Two small servo motors in a robot arm stand shaft down over their belts. Each needs a support that can be shifted to tension its belt; one design must serve both. Datum: motor axis, ledges at z = 0, belt along x.

- Motor: 40 mm flange, face at z 47 mm, pilot Ø30 x 2.5 mm, clearance holes for four M4 on Ø46 mm at 45°. Weight 0.75 kg.
- Ledges on both sides: M4 threads at x ±11, y ±39.5 mm.
- Adjustment: ±2 mm along x.
- Pulley: up to Ø42 mm. Belt: middle at z 34 mm; 22 mm from the axis its edges may be 23 mm to each side.
- Peak belt pull: 100 N.
- The motor's screws are driven from above; nobody can reach a nut.
- Indoors. 1,600 a year, two per robot.

The belt has to leave along x while the ledges lie to both sides, so a hat shape fits: two legs, a roof for the motor and two feet, open at the ends. I cut it from 4 mm S235 with a laser and bend it four times.

The legs stand 50 mm apart inside. That clears the pulley by 4 mm and the widest belt by 2 mm. They are 44 mm long in the direction of the pull, so they work on edge: 100 N × 34 mm over two sections of 4 × 44² / 6 = 1,290 mm³ gives 1.3 MPa. Stress is no concern, and the motor stays upright.

The roof is thick enough to be tapped M4, so no nuts are needed. Bending would shift a hole cut beforehand, so the Ø30.1 mm pilot hole is milled afterwards. Each foot has two slots, 4.5 mm wide, for the ±2 mm of tensioning. Zinc plating protects the cut edges.

The model, in build123d:

```python
"""Motor bracket. A hat that slides on its slots to tension a belt."""

import math
from typing import NamedTuple
from build123d import *

class Holes(NamedTuple):
    """Upright holes of one size: they start at height z and run down (way -1) or up (way 1)."""

    d: float
    spots: list
    z: float
    depth: float
    way: int = -1
    through: bool = False


def polar(circle, count, first=0, x=0):
    """Evenly spaced places on a bolt circle."""
    turns = [math.radians(first + 360 * k / count) for k in range(count)]
    return [(x + circle / 2 * math.cos(a), circle / 2 * math.sin(a)) for a in turns]


def paired(*spots):
    """Each place and its mirror image across the middle plane."""
    return [(x, side * y) for x, y in spots for side in (1, -1)]


PITCH = {3: 0.5, 4: 0.7, 5: 0.8, 6: 1, 8: 1.25, 10: 1.5, 12: 1.75}
CLEAR = {3: 3.4, 4: 4.5, 5: 5.5, 6: 6.6, 8: 9}
DRILL_POINT = 140
LEAD_IN = 0.5


class Servo(NamedTuple):
    frame: float
    flange: float
    length: float
    encoder: float
    pilot: float
    pilot_h: float
    circle: float
    screw: int
    shaft: float
    shaft_l: float


SMALL_SERVO = Servo(40, 5, 62, 22, 30, 2.5, 46, 4, 8, 25)  # 150 W, standard 40 mm flange
SLOT_Y, SLOT_PITCH, SLOT_TRAVEL, BRACKET_L, BRACKET_Y = 39.5, 22, 4, 44, 45.5
BRACKET_T, BRACKET_H, BRACKET_INSIDE, BRACKET_PILOT = 4, 47, 50, SMALL_SERVO.pilot + 0.1
BRACKET_TAPS = Holes(4, polar(SMALL_SERVO.circle, 4, 45), BRACKET_H, BRACKET_T, -1, True)


def outline(points, plane=Plane.XZ):
    """A closed polygon; on the XZ plane it is the half section of a turned piece."""
    turn = sum(a[0] * b[1] - a[1] * b[0] for a, b in zip(points, [*points[1:], points[0]]))
    with BuildSketch(plane) as figure:
        with BuildLine():
            Polyline(points if turn > 0 else points[::-1], close=True)
        make_face()
    return figure.sketch


def drill_depth(holes):
    """Depth of the full core hole under a blind thread."""
    return holes.depth + 2 * PITCH[holes.d]


def core_d(d):
    return round(d - PITCH[d], 1)


def aimed(holes):
    return [Location((x, y, holes.z), (0 if holes.way > 0 else 180, 0, 0)) for x, y in holes.spots]


def cut(profile, places):
    """A turned form at each place, to be taken out of a piece."""
    with BuildPart() as form:
        revolve(outline(profile), Axis.Z)
    return [form.part.moved(place) for place in places]


def tap(holes, places=None):
    """Threads at their major diameter; a blind one ends in its core hole and the drill's point."""
    r, core = holes.d / 2, core_d(holes.d) / 2
    if holes.through:
        profile = [(0, -0.1), (r, -0.1), (r, holes.depth + 1), (0, holes.depth + 1)]
    else:
        end = drill_depth(holes)
        profile = [(0, -0.1), (r, -0.1), (r, holes.depth), (core, holes.depth), (core, end), (0, end + core / math.tan(math.radians(DRILL_POINT / 2)))]
    add(cut(profile, places or aimed(holes)), mode=Mode.SUBTRACT)


def bore(d, x, z, depth, way=-1, lead_in=LEAD_IN):
    """A seat with a flat floor and a chamfered mouth."""
    mouth = [(d / 2 + lead_in, 0), (d / 2, lead_in)] if lead_in else [(d / 2, 0)]
    add(cut([(0, 0), *mouth, (d / 2, depth), (0, depth)], aimed(Holes(d, [(x, 0)], z, depth, way))), mode=Mode.SUBTRACT)


SLOTS = paired((-SLOT_PITCH / 2, SLOT_Y), (SLOT_PITCH / 2, SLOT_Y))


def tension_slots():
    with BuildSketch() as slots:
        with Locations(*SLOTS):
            SlotCenterToCenter(SLOT_TRAVEL, CLEAR[4])
    return slots.sketch


def strip(points, t, width):
    """A bent strip along x: the middle line of its section (y, z), bent at an inside radius of one thickness."""
    with BuildSketch(Plane.YZ) as section:
        with BuildLine():
            FilletPolyline(points, radius=1.5 * t)
        trace(line_width=t)
    with BuildPart() as form:
        extrude(section.sketch, width / 2, both=True)
    return form.part


t, leg = BRACKET_T, (BRACKET_INSIDE + BRACKET_T) / 2
half = [(BRACKET_Y, t / 2), (leg, t / 2), (leg, BRACKET_H - t / 2)]
with BuildPart() as bracket:
    add(strip(half + [(-y, z) for y, z in half[::-1]], t, BRACKET_L))
    extrude(tension_slots(), t, mode=Mode.SUBTRACT)
    bore(BRACKET_PILOT, 0, BRACKET_H, t, lead_in=0)
    tap(BRACKET_TAPS)

result = bracket.part
```
